The pump of a pool robot throws 16 m³ of water an hour straight up through the lid, and the jet's reaction of about 7 N presses the robot down. We need the visible outlet in that lid, 20,000 a year, in full sun. Heights are above the floor. Below it stands the pump's guard, 68.2 mm outside and 64.6 mm inside, top at 224 mm, which must slip in and out blind as the lid is lifted. Round the guard, the filter basket's round sleeve, 90 mm across with its top at 214 mm, must be centred and closed off.

The lid, domed to 247.7 mm on the axis, has a 108 mm hole and takes three 2.9 mm screws from below, their heads at 235 mm and the outlet's seats at 237 mm, at 88 mm in front of the axis and at 52 mm in front, 38 mm to each side. Behind, a folded handle comes within 67 mm of the axis; in front, 130 mm are free. Nothing over 18 mm may fall in.

Three fits have to come together blind, so one moulding carries them all and they stay true to each other. ASA is chosen for the sun.

The throat is 66 mm wide, close to the guard's bore, so the jet keeps its speed; above it the wall opens into a shallow bowl. Twelve vanes of 1.8 mm run from a small hub to the throat. Their gaps are at most 15.5 mm, at the rim, which keeps stones and toys out.

Underneath hang two rings. The inner one is a socket with 0.3 to 0.4 mm round the guard and a wider mouth to find it. The outer one tapers inside from 90.4 to 89.6 mm, so the basket's sleeve wedges in it and seals without a gasket.

The skin is 2.2 mm thick and stands 4 mm proud of the lid. It runs forward as a nose to 122 mm, which covers the three screw bosses, and stays about 65 mm from the axis at the rear. Bowl and vanes form in one mould half, rings and bosses in the other, so no slides are needed.

The model, in FreeCAD:

```python
"""Outlet funnel."""

import math
import FreeCAD as App
import Part
from FreeCAD import Vector

DRAFT = 0.6
ROOT = 0.8
SMALL_PILOT = 2.3
SMALL_BOSS = 6.4
BODY_HALF = 145.5
BODY_LINE = [(0, 256.4, 940), (186, 231, 18), (203, 160, 170), (201, 125, 7), (140, 112, 0)]
BODY_FALL = [(0, 22), (27, 9), (29, 0), (29, 3), (29, 0)]
NOSE_LINE = [(0, -122, 90), (30, -117, 9), (65, -42, 150), (65, 65, 64)]
NOSE_RISE = 4
FUNNEL_THROAT = 33
THROAT_Z = 238
VANES = 12
BADGE_LINE = [(13, -103, 6), (18, -74, 5)]
FUNNEL_SCREWS, FUNNEL_SEAT = [(0, -88), (-38, -52), (38, -52)], 237
BASKET_TOP = 214
SLEEVE_R = 45
GUARD_TOP = 224
GUARD_R = 34.1


def spot(axis, u, v, w):
    """The point (u, v) of a sketch that lies square to the axis, at w along it."""
    return Vector(*{"x": (w, u, v), "z": (u, v, w)}[axis])


def outline(axis, w, points, inset=0.0):
    """A closed wire through corners (u, v, radius), set in by inset."""
    corners = [Vector(p[0], p[1], 0) for p in points]
    turn = math.copysign(1, sum(p.cross(q).z for p, q in zip(corners, corners[1:] + corners[:1])))
    runs = []
    for k, corner in enumerate(corners):
        a = (corner - corners[k - 1]).normalize()
        b = (corners[(k + 1) % len(corners)] - corner).normalize()
        bend = math.atan2(a.cross(b).z, a.dot(b))
        p = corner + Vector(-a.y - b.y, a.x + b.x, 0) * (turn * inset / (1 + a.dot(b)))
        r = max(points[k][2] - inset * math.copysign(1, bend) * turn, 0.3) if len(points[k]) > 2 and points[k][2] else 0
        t = r * math.tan(abs(bend) / 2)
        run = [p - a * t, p + (b - a).normalize() * (r / math.cos(bend / 2) - r), p + b * t] if r else [p]
        runs.append([spot(axis, q.x, q.y, w) for q in run])
    edges = []
    for run, after in zip(runs, runs[1:] + runs[:1]):
        if len(run) == 3:
            edges.append(Part.Arc(*run).toShape())
        edges.append(Part.LineSegment(run[-1], after[0]).toShape())
    return Part.Wire(edges)


def both(half):
    """An outline from its half at u >= 0."""
    return list(half) + [(-p[0], *p[1:]) for p in reversed(half) if p[0]]


def rect(u0, u1, v0, v1, r=0):
    return [(u0, v0, r), (u1, v0, r), (u1, v1, r), (u0, v1, r)]


def taper(length, draft=DRAFT):
    return abs(length) * math.tan(math.radians(draft))


def prism(points, a, b, draft=0.0, inset=0.0):
    """An extrusion from z = a to b, which narrows toward b by the draft."""
    base = outline("z", a, points, inset)
    if draft:
        return Part.makeLoft([base, outline("z", b, points, inset + taper(b - a, draft))], True, True)
    return Part.Face(base).extrude(Vector(0, 0, b - a))


def rod(at, a, b, d, draft):
    """A round boss or hole of diameter d at a, which narrows toward b by the draft."""
    return Part.makeCone(d / 2, d / 2 - taper(b - a, draft), b - a, Vector(*at, a))


def turned(profile):
    """A profile (radius, z, corner radius) revolved about the z axis."""
    face = Part.Face(outline("x", 0, [(-p[0], *p[1:]) for p in profile]))
    return face.revolve(Vector(0, 0, 0), Vector(0, 0, 1), 360)


def boss(at, mouth, root, outside, hole):
    """A screw boss, cored to its root."""
    return rod(at, mouth, root, outside - 0.6, -0.6).cut(rod(at, mouth, root, hole + 0.1, DRAFT))


def crown(depth):
    """The robot's body, whose top is the lid's outer face, set in by depth. It runs on past its sides."""
    def section(x):
        f = (x / BODY_HALF) ** 2
        return outline("x", x, both([(y - dy * f, z - dz * f, r) for (y, z, r), (dy, dz) in zip(BODY_LINE, BODY_FALL)]), depth)
    return Part.makeLoft([section(x) for x in (-156, -78, 0, 78, 156)], True, False, False, 8)


def nose(depth):
    return crown(depth - NOSE_RISE).common(prism(both(NOSE_LINE), 225, 262, 3, depth - 1))


def bowl(depth):
    """The outlet: a throat that opens into a shallow funnel."""
    r, z = FUNNEL_THROAT + depth, THROAT_Z - 0.5 * depth
    return turned([(0, GUARD_TOP + 1.5), (r - 0.2, GUARD_TOP + 1.5), (r, z, 5), (r + 28, z + 21), (0, z + 21)])


t = 2.2
room = nose(t).fuse(crown(-0.15)).cut(bowl(t))

funnel = nose(0)
funnel = funnel.makeFillet(2.4, [e for e in funnel.Edges if e.BoundBox.ZMin > 232])
funnel = funnel.cut(room)
sleeve = turned([(SLEEVE_R + 0.9, BASKET_TOP - 7), (SLEEVE_R + 2.1, BASKET_TOP - 7), (SLEEVE_R + 2.5, THROAT_Z + 9.6), (SLEEVE_R - 0.55, THROAT_Z + 7.3),
                 (SLEEVE_R - 0.2, BASKET_TOP + 3), (SLEEVE_R + 0.2, BASKET_TOP - 3)])  # the basket's sleeve seats in this taper
funnel = funnel.fuse(sleeve)
socket = turned([(GUARD_R + 1, GUARD_TOP - 6), (GUARD_R + 2, GUARD_TOP - 6), (GUARD_R + 2.25, THROAT_Z + 1), (GUARD_R, THROAT_Z - 2), (GUARD_R, GUARD_TOP + 1.5), (GUARD_R + 0.3, GUARD_TOP + 1.5, ROOT),
                 (GUARD_R + 0.4, GUARD_TOP - 4)])  # socket over the pump's guard
funnel = funnel.fuse(socket)
boss_top = crown(1 - NOSE_RISE)
funnel = funnel.fuse([boss(at, FUNNEL_SEAT, 258, SMALL_BOSS + 0.2, SMALL_PILOT).common(boss_top) for at in FUNNEL_SCREWS])
funnel = funnel.removeSplitter()

# roots of the sleeve and the socket under the bowl
ring_radii = (GUARD_R + 2.25, SLEEVE_R - 0.55, SLEEVE_R + 2.5)
funnel = funnel.makeFillet(ROOT, [e for e in funnel.Edges if e.BoundBox.ZMin > THROAT_Z - 1 and isinstance(e.Curve, Part.Circle)
                                  and any(abs(e.Curve.Radius - r) < 0.1 for r in ring_radii)])

# roots of the screw bosses
funnel = funnel.makeFillet(ROOT, [e for e in funnel.Edges if e.BoundBox.ZMin > FUNNEL_SEAT + 1
                                  and any(all(abs(math.hypot(v.X - x, v.Y - y) - SMALL_BOSS / 2) < 0.5 for v in e.Vertexes) for x, y in FUNNEL_SCREWS)])

funnel = funnel.cut(bowl(0))
funnel = funnel.cut(prism(both(BADGE_LINE), 240, 260).cut(crown(0.6 - NOSE_RISE)))
vane = prism(rect(6, FUNNEL_THROAT + 1, -0.9, 0.9), GUARD_TOP + 1.5, THROAT_Z - 1, 1)
vanes = [vane.rotated(Vector(0, 0, 0), Vector(0, 0, 1), k * 360 / VANES) for k in range(VANES)]
hub = turned([(0, THROAT_Z - 2), (5, THROAT_Z - 2, ROOT), (5.3, GUARD_TOP + 1.5), (7.5, GUARD_TOP + 1.5), (7.2, THROAT_Z, 1), (0, THROAT_Z)])
funnel = funnel.fuse(vanes + [hub]).removeSplitter()

result = funnel
Part.show(result)
```
